We need the robot's backbone: floor and sides of a sealed tub. Datum: floor midway between the wheels, nose toward -y.

- Wheel drives: bolt to its sides at x ±150 with M6 at y ±152/±228, z 222/282. Each tyre, at x ±206, brings 196 N upward and 157 N sideways at ground level. The motors reach up to z 188 under the tub.
- Battery: 220 × 340 × 130, 17 kg, on 8 mm runners; two M6 screws from below at x ±75, y 110.
- Tray and deck: rest at z 362, M5 at x ±167, y -235/-135/20/175/299.
- Charging hanger: M5 below, x ±53, y -246.
- Cable glands in the floor: M12 at x ±22, y -222; M16 at x ±130, y ±60.
- End plates, 5052 aluminium, close it watertight at y -280 and 311.

Outdoor use, 100 a year.

One 3 mm sheet of 5052-H32, laser cut and folded four times, gives floor, sides and top flanges without a joint along the length. The alloy welds to the end plates.

The floor's underside lies at z 200, 12 mm above the motors. Inside, 159 mm of height takes the runners and the battery, 138 mm together. The flanges reach out to x ±180, so the screws of tray and deck at x ±167 stay outside the tub and need no seal.

The worst moment on one drive's screws, about their middle at z 252, is 157 N × 252 mm + 196 N × 56 mm = 51 N m. Over rows 60 mm apart that pulls 850 N on the lower row. With its share of the 157 N, each screw there takes about 460 N. Three millimetres hold too few turns of an M6 thread, so the sides have 8.7 mm holes for clinch nuts. The flanges and the hanger's place have 6.4 mm holes for M5 ones. The battery screws and glands get plain clearance holes.

CAD program (build123d, mm):

```python
"""Tub."""

import functools
from build123d import *

WHEELBASE, AXLE_Z = 380, 150
FLANGE_Z = 160
DRIVE_PLATE_T = 10
DRIVE_SCREW_X = 38
DRIVE_SCREW_Y = (72, 132)
SHEET_T = 3
TRAY_T = 2
TUB_X, TUB_Y, TUB_Z, TUB_FLANGE = 150, (-285, 315), (200, 362), 180
END_T = (5, 4)
TRAY_Z = TUB_Z[1] + TRAY_T
FRAME_SCREW_X, TRAY_SCREW_Y, DECK_SCREW_Y = 167, (-235, 299), (-135, 20, 175)
BATTERY_SCREW_Y = 110
RUNNER_X = 75
MOTOR_INLET = (130, 60)
CONTACT_X = 13
CONTACT_STUD_Y = -222
LUG_X = 9
HANGER_Y, HANGER_SCREW_X = (-260, -232), 53
GLAND_HOLE = 12.2
LARGE_GLAND_HOLE = 16.2
CLINCH = {3: (4.2, 6.3, 1.5), 4: (5.4, 7.9, 2), 5: (6.4, 8.7, 2), 6: (8.7, 11, 4)}  # shank, body, height
HANGING = (Align.CENTER, Align.CENTER, Align.MAX)


def bent(line, t, plane, start, end, radius=None):
    """A strip of sheet along a middle line; the inner radius is one thickness, unless given."""
    radius = radius or t
    line = [Vector(*p) for p in line]
    ways = [(b - a).normalized() for a, b in zip(line, line[1:])]
    pairs = list(zip([ways[0], *ways], [*ways, ways[-1]]))
    mitres = [Vector(-(a + b).Y, (a + b).X) * (t / 2 / (1 + a.dot(b))) for a, b in pairs]
    with BuildPart() as strip:
        with BuildSketch(plane.offset(start)) as section:
            Polygon(*(p + m for p, m in zip(line, mitres)), *(p - m for p, m in zip(line[::-1], mitres[::-1])), align=None)
            for p, m, (a, b) in list(zip(line, mitres, pairs))[1:-1]:
                inward = m if a.cross(b).Z > 0 else -m
                fillet(section.vertices().sort_by_distance(p + inward)[0], radius)
                fillet(section.vertices().sort_by_distance(p - inward)[0], radius + t)
        extrude(amount=end - start, dir=plane.z_dir)
    return strip.part


def strip_across(line, t, y0, y1):
    """A bent strip drawn in x, z."""
    return bent(line, t, Plane.XZ, -y1, -y0)


UP = (0, 0, 1)
DOWN = (0, 0, -1)
SIDES = (1, -1)


def at(point, way=UP):
    return Plane(point, z_dir=way).location


def pairs(x, ys, z, way=UP):
    return [at((side * x, y, z), way) for y in ys for side in SIDES]


def sunk(places, depth):
    return [place * Pos(0, 0, -depth) for place in places]


def on(frames, places):
    return [frame * place for frame in frames for place in places]


def holes(places, d, depth):
    with Locations(*places):
        Cylinder(d / 2, depth, align=HANGING, mode=Mode.SUBTRACT)


def wall(point, way):
    """A place on an upright wall, its y upward."""
    return Plane(point, x_dir=Vector(UP).cross(Vector(way)), z_dir=way).location


CORNERS = {"front left": (1, -1), "front right": (-1, -1), "rear left": (1, 1), "rear right": (-1, 1)}
DRIVES = [wall((0, end * WHEELBASE / 2, AXLE_Z), (side, 0, 0)) for side, end in CORNERS.values()]
DRIVE_SCREWS = pairs(DRIVE_SCREW_X, DRIVE_SCREW_Y, FLANGE_Z)
TRAY_SCREWS = pairs(FRAME_SCREW_X, TRAY_SCREW_Y, TRAY_Z)
DECK_SCREWS = pairs(FRAME_SCREW_X, DECK_SCREW_Y, TRAY_Z + SHEET_T)
BATTERY_SCREWS = pairs(RUNNER_X, (BATTERY_SCREW_Y,), TUB_Z[0], DOWN)
HANGER_SCREWS = pairs(HANGER_SCREW_X, (sum(HANGER_Y) / 2,), TUB_Z[0] - SHEET_T, DOWN)
MOTOR_GLANDS, FLOOR_GLANDS = pairs(MOTOR_INLET[0], (-MOTOR_INLET[1], MOTOR_INLET[1]), TUB_Z[0], DOWN), pairs(CONTACT_X + LUG_X, (CONTACT_STUD_Y,), TUB_Z[0], DOWN)


@functools.cache
def make_tub():
    """Floor and sides; both end walls are welded on all round."""
    t, h = SHEET_T, SHEET_T / 2
    (y0, y1), (z0, z1), x = TUB_Y, TUB_Z, TUB_X - h
    with BuildPart() as tub:
        add(strip_across([(-TUB_FLANGE, z1 - h), (-x, z1 - h), (-x, z0 + h), (x, z0 + h), (x, z1 - h), (TUB_FLANGE, z1 - h)], t, y0 + END_T[0], y1 - END_T[1]))
        holes(on(DRIVES, sunk(DRIVE_SCREWS, DRIVE_PLATE_T)), CLINCH[6][0], t)
        holes(FLOOR_GLANDS, GLAND_HOLE, t)
        holes(MOTOR_GLANDS, LARGE_GLAND_HOLE, t)
        holes(BATTERY_SCREWS, 7, t)
        holes(sunk(TRAY_SCREWS, TRAY_T) + sunk(DECK_SCREWS, TRAY_T + t) + sunk(HANGER_SCREWS, t), CLINCH[5][0], t)
    return tub.part


result = make_tub()
```
